A taper-plug tap needs a part that limits it to a quarter turn. It turns with the plug, behind the tap's body.

Positions are from the plug's axis, seen from the front:

- **Travel:** lever pointing right is shut, lever upright is open.
- **Body:** a flat 6.5 mm behind the axis. A shoulder 8.5 mm above the axis faces down over this flat. It is 3 mm deep in the middle and runs out 6.9 mm to either side.
- **Plug stem:** 9 mm round, with two flats 6.5 mm across that stand square to the lever.
- **Spring:** 12 mm outside, 9.6 mm inside, 15 mm free, 4.8 N/mm. It presses on the part's rear. Part and spring share 12.5 mm, and the spring should push with 25 to 30 N.

The lever can bring 0.4 N·m against a stop. The 5 mm bores of plug and body must line up within 0.3 mm when open. It sees steam and 180 °C dry heat. Quantity: 2,400 a year.

Everything this part does can be drawn in one flat outline, so it is laser cut from 3 mm 304 sheet and needs no die.

Two lugs carry stop faces at right angles, each 8.5 mm from the axis. One meets the shoulder to the left of the axis when shut, the other to the right when open. Between them the edge is a 15.5 mm circle, which passes under the shoulder with 0.75 mm to spare.

The 3 mm thickness covers the shoulder's full depth and leaves the spring 9.5 mm, so it pushes with 4.8 × 5.5 = 26 N. At 0.4 N·m the contact, centred about 4.4 mm off the axis, carries 400/4.4 = 91 N.

The hole has 0.3 mm of play on the stem. That allows nearly 3° of turn, or about 0.25 mm at the edge of the 10.5 mm plug, within the limit. The narrowest web is 3.1 mm, about one thickness, and the hole stays inside the spring's 9.6 mm.

The model, in CadQuery:

```python
"""Stop washer, in its shut position.

Seen from the front, x points right and y down from the plug's axis; z runs to the rear from the body's flat.
"""

import cadquery as cq

STOP_Z = 8.5
STEM_D = 9
STEM_AF = 6.5
CAM_D, CAM_T, CAM_PLAY, LUG_FROM, LUG_TO = 15.5, 3, 0.3, 3, 6.5  # stop washer

lugs = (
    cq.Workplane("XY")
    .polyline([(-LUG_TO, -STOP_Z), (-LUG_FROM, -STOP_Z), (STOP_Z, LUG_FROM), (STOP_Z, LUG_TO), (0, LUG_TO), (-LUG_TO, 0)])
    .close()
    .extrude(CAM_T)
)
bore = (
    cq.Workplane("XY")
    .circle((STEM_D + CAM_PLAY) / 2)
    .extrude(CAM_T)
    .intersect(cq.Workplane("XY").rect(STEM_AF + CAM_PLAY, CAM_D).extrude(CAM_T))
)
washer = cq.Workplane("XY").circle(CAM_D / 2).extrude(CAM_T).union(lugs).cut(bore)

result = washer
```
